Two supports, 41 mm apart, carry the root of each arm of a four-armed drone; 2,400 are needed a year. The arm is a carbon tube, 30 mm outside with a 1 mm wall, its axis 17.5 above a flat aluminium floor 1.5 thick. A matching cap closes over the tube from above. M3 bolts pass from under the floor up through support and cap, 18.5 to each side of the tube's axis; they screw into the cap and are tightened to 0.9 N m. Under the axis the floor has a 3.4 hole and the tube a 3.1 hole, which can fix the arm's reach and roll. At full thrust the inner support is pressed down with 795 N. The seat in the floor is 47 wide.

The tube must be gripped without crushing and must sit at one exact reach and angle. The part is a half saddle of 6061, 46 wide and 6 thick, with a 30 mm half bore. 795 N on 30 x 6 mm is only 4.4 MPa on the carbon, but the bolts squeeze harder: at 0.9 N m each pulls about 1,500 N, and with the thrust that makes 21 MPa. At the gap between support and cap, each side of the tube's wall then carries up to 1,500 N on 6 x 1 mm, or 250 MPa. Under the axis the tube's 3.1 hole leaves only 2.9 of those 6 mm. Whether the wall stands that depends on how much fibre runs round the tube, so an offcut with the hole in it must be clamped at the full torque and pressed down with 795 N before the tubes are ordered.

Its top stops 0.3 short of the tube's axis. With the same on the cap, a 0.6 mm gap is left, so the bolts squeeze the tube and not the two halves. The bolt holes are plain 3.4 mm.

Under the bore 2.5 mm of metal remains, tapped M3. One short screw from below holds the support on the floor, and its tip enters the tube's hole as a peg. An M3 x 5 screw reaches 1 mm past the thread, just the tube's wall.

The outline is one profile, milled from plate; the holes follow in a jig.

The model, in CadQuery:

```python
"""Root clamp. The screw that holds it on the floor pegs the tube, and so sets the arm's reach and roll.
The origin is on the tube's axis and y points down, so the floor is at y = 17.5."""

import cadquery as cq

ARM_Z = 440
TUBE_D = 30
M3_CLEAR = 3.4
TRAY_Z = 421
TRAY_FLOOR = 1.5
FLOOR_Z = TRAY_Z + TRAY_FLOOR
CLAMP_W = 46
CLAMP_T = 6
CLAMP_BOLT_Y = 18.5
CLAMP_GAP = 0.6
CLAMP_H = ARM_Z - FLOOR_Z


def clamp_half(thread_l):
    """One half of a split clamp; the tube runs along z and the half lies on +y."""
    tube = cq.Workplane("XY").circle(TUBE_D / 2).extrude(CLAMP_T, both=True)
    bolts = cq.Workplane("XZ").pushPoints([(-CLAMP_BOLT_Y, 0), (CLAMP_BOLT_Y, 0)])
    return (
        cq.Workplane("XY", origin=(0, CLAMP_GAP / 2, 0))
        .box(CLAMP_W, CLAMP_H - CLAMP_GAP / 2, CLAMP_T, centered=(True, False, True))
        .edges("|Z")
        .chamfer(0.8)
        .cut(tube)
        .cut(bolts.circle(1.5).extrude(-CLAMP_H))
        .cut(bolts.circle(M3_CLEAR / 2).extrude(-(CLAMP_H - thread_l)))
    )


clamp = clamp_half(0).cut(cq.Workplane("XZ").circle(1.5).extrude(-CLAMP_H))

result = clamp
```
